This sheet is the floor of a drone's sealed electronics bay and the lower flange of its frame, in rain and mud; 50 a year are needed. From the frame's centre, x right and y aft in mm, four arm seats stand at (±122.6, ±191.6), each with M4 bolts on a 51 mm square aligned with an arm 40° off the x axis and an M4 screw in its middle, and each brings 101 N m, shared with an upper sheet 52.5 mm away. It also takes M4 bolts at (±100, ±58) and (±103, 244 and 316), M3 screws at (±28, −120), 2.9 mm screws at (±115, 0 and ±105), (±14, ±209), (±112, 262) and (0 and ±60, 376), and pressed 4.2 mm standoffs at (±65, 89 and 155), while a 180 × 122 mm battery with 8 mm corners passes at y = 279. Bulkheads on the sheet end the sealed bay at y = ±214, so the battery passes outside it.

The plate has to carry in-plane force and keep water out. An arm's moment becomes 101 / 0.0525 = 1.9 kN in the sheet. Shared by four M4 bolts, that is 48 MPa of bearing pressure in 2.5 mm of 6061-T6, so the sheet needs no doublers.

It is laser-cut, because everything is a flat outline with holes. The standoff holes are reamed to 4.2 mm for the press fit.

The outline follows the load: about 340 mm wide at the arm seats, drawn in to 248 mm between them, and 686 mm long. Corners are rounded by 10 mm. The battery opening leaves 0.5 mm all round the pack, with at least 25 mm of sheet on each side to carry force to the tail.

There are no lightening windows. The battery opening starts at y = 217.5, behind the bay's rear bulkhead. Every other hole is filled by a screw or a standoff, so the floor stays closed.

The part in CadQuery (millimetres):

```python
"""Lower plate. The floor of the electronics bay: a screw or a standoff fills each of its holes but the battery's opening."""

import math
import cadquery as cq

CLEAR = {3: 3.4, 4: 4.5, 5: 5.5, 6: 6.6}  # clearance holes by screw size
DIAGONAL, ARM_ANGLE = 1560, 40
SPAN = DIAGONAL / 2 / math.sqrt(2)
CLAMP_PITCH = 51
SEAT_X = -560
POD_CLAMPS = (-CLAMP_PITCH / 2, CLAMP_PITCH / 2)
MOTOR_BOLTS = [(x, y) for x in POD_CLAMPS for y in POD_CLAMPS]
PLATE_T = 2.5
BODY_W, TAIL_Y, TAIL_W = 124, 386, 112  # half widths
PLATE = [(104, -300), (132, -262), (132, -240), (174, -189), (BODY_W, -138), (BODY_W, 138), (174, 189), (BODY_W + 6, 242), (TAIL_W, TAIL_Y)]
BULKHEAD_SCREWS = [(-14, 209), (14, 209)]
PANEL_X = 115
PANEL_SCREWS = (-105, 0, 105)
TAIL_SCREWS = [(-112, 262), (112, 262), (-60, 376), (0, 376), (60, 376)]
RAIL_Y = 58
RAIL_BOLT_X = 100
BATTERY_W = 180
BATTERY_D = 122
BATTERY_Y = 279
BATTERY_PLAY = 0.5
BATTERY_R = 8
GUIDE_BOLTS = [(x, y) for x in (-103, 103) for y in (244, 316)]
POWER_Y = 122
POWER_HOLES = (130, 66)
CONVERTER_Y = -120
CONVERTER_SCREW_X = 28


def sin(degrees):
    return math.sin(math.radians(degrees))


def cos(degrees):
    return math.cos(math.radians(degrees))


def both_sides(half):
    """A closed outline from its right half."""
    return [*half, *[(-x, y) for x, y in reversed(half)]]


def corners(size):
    return [(i * size[0] / 2, j * size[1] / 2) for i in (-1, 1) for j in (-1, 1)]


def spot(place, point=(0, 0, 0)):
    return tuple(round(v, 3) for v in (place * cq.Location(point)).toTuple()[0])


ARMS = [
    cq.Location((i * SPAN, j * SPAN, 0), (0, 0, 1), math.degrees(math.atan2(j * sin(ARM_ANGLE), i * cos(ARM_ANGLE))))
    for j in (-1, 1)
    for i in (-1, 1)
]
SEATS = [arm * cq.Location((SEAT_X, 0, 0)) for arm in ARMS]
ROOT_BOLTS = [spot(place, (x, y, 0))[:2] for place in SEATS for x, y in MOTOR_BOLTS]
ROOT_KEYS = [spot(place)[:2] for place in SEATS]
SIDES = (-1, 1)
STANDOFF_D = 4.2
PANEL_HOLES = [(side * PANEL_X, y) for side in SIDES for y in PANEL_SCREWS]
RAIL_BOLTS = [(i * RAIL_BOLT_X, j * RAIL_Y) for j in SIDES for i in SIDES]
POWER_POSTS = [(x, POWER_Y + y) for x, y in corners(POWER_HOLES)]
CONVERTER_SCREWS = [(side * CONVERTER_SCREW_X, CONVERTER_Y) for side in SIDES]
BULKHEAD_HOLES = [(end * x, end * y) for end in SIDES for x, y in BULKHEAD_SCREWS]

holes = [
    (CLEAR[4], ROOT_BOLTS + RAIL_BOLTS + GUIDE_BOLTS + ROOT_KEYS),
    (STANDOFF_D, POWER_POSTS),
    (CLEAR[3], PANEL_HOLES + TAIL_SCREWS + CONVERTER_SCREWS + BULKHEAD_HOLES),
]

battery = (
    cq.Workplane("XY")
    .center(0, BATTERY_Y)
    .rect(BATTERY_W + 2 * BATTERY_PLAY, BATTERY_D + 2 * BATTERY_PLAY)
    .extrude(PLATE_T)
    .edges("|Z")
    .fillet(BATTERY_R + BATTERY_PLAY)
)

part = (
    cq.Workplane("XY")
    .polyline(both_sides(PLATE))
    .close()
    .extrude(PLATE_T)
    .edges("|Z")
    .fillet(10)
    .cut(battery)
)
for d, centres in holes:
    part = part.cut(cq.Workplane("XY").pushPoints(centres).circle(d / 2).extrude(PLATE_T))

result = part
```
